In a small air slide, each of two rods joins a piston to a bush that drives the moving table. Positions run along the rod from the bush's seating face.

- At 0: the bush, tapped M2, 6.05 mm long, with a driver slot 0.8 mm deep in its far end that must stay free.
- From 0 to 33.3: the rod slides 20 mm through a 3.00 mm brass guide and an O-ring of 2.8 x 1 mm. At assembly its bush end, with a fitting thimble over the stud, is pushed through that O-ring, whose 4.65 mm gland holds it to a bore of about 2.65 mm.
- At 33.3: a 0.3 mm washer and a 2.5 mm magnet with a 2.1 mm bore are clamped by the piston, which is tapped M2, 3.6 mm deep. In front of them a soft washer, 2 mm thick with a 2.5 mm bore, is stretched over the rod.
- Load: 20 N push and 15 N pull at 0.7 MPa. The bush floats, so there is no side load.
- Dry, filtered air; 500,000 strokes between overhauls.
- Quantity: 400 a year.

A sliding seal needs a round, smooth, rust-free surface, so the rod is stainless 303, turned at both ends and then ground centreless to 2.96 mm. That leaves 0.04 mm in its guide.

An M2 stud at each end keeps the joints inside the rod's diameter. The front stud is 4.5 mm long and stops short of the bush's driver slot. The rear one is 5.7 mm: 2.8 mm passes the washer and magnet, and 2.9 mm enters the piston, about seven turns. Each stud has a 1.45 mm relief at its root, so bush and washer seat on the square shoulders. The 15 N pull gives only 9 MPa there.

The front end tapers from 2.6 mm to full size over 0.7 mm. A square edge would cut the O-ring as the rod is pushed through it. The taper's own front edge clears the ring by only 0.025 mm a side, less than the cord may vary, so the thimble must cover that edge as well as the thread: smooth, round-nosed, seated on the shoulder and 2.8 mm across, which stands 0.1 mm a side proud of the edge and clears the guide by as much.

The model, in CadQuery:

```python
"""Piston rod."""

import cadquery as cq

LEAD_IN = 0.3
ROD_D = 3
ROD_PLAY = 0.04
ROD_L = 33.3
ROD_EDGE = 0.15
ROD_LEAD_D, ROD_LEAD_L = 2.6, 0.7  # a taper of 14.4 degrees a side leads the rod into its seal
STUD_FRONT, STUD_REAR, STUD_RELIEF_D, STUD_RELIEF_W = 4.5, 5.7, 1.45, 1


def turned(profile, bore=0):
    """Revolves an outside profile of (diameter, z) about Z."""
    corners = [(bore / 2, profile[0][1]), *((d / 2, z) for d, z in profile), (bore / 2, profile[-1][1])]
    return cq.Workplane("XZ").polyline(corners).close().revolve(360, (0, 0), (0, 1))


ROD_RUN_D = ROD_D - ROD_PLAY
ROD_PROFILE = [(2 - 2 * LEAD_IN, -STUD_FRONT), (2, LEAD_IN - STUD_FRONT), (2, -STUD_RELIEF_W), (STUD_RELIEF_D, -STUD_RELIEF_W), (STUD_RELIEF_D, 0),
               (ROD_LEAD_D, 0), (ROD_RUN_D, ROD_LEAD_L), (ROD_RUN_D, ROD_L - ROD_EDGE), (ROD_RUN_D - 2 * ROD_EDGE, ROD_L),
               (STUD_RELIEF_D, ROD_L), (STUD_RELIEF_D, ROD_L + STUD_RELIEF_W), (2, ROD_L + STUD_RELIEF_W),
               (2, ROD_L + STUD_REAR - LEAD_IN), (2 - 2 * LEAD_IN, ROD_L + STUD_REAR)]

result = turned(ROD_PROFILE)
```
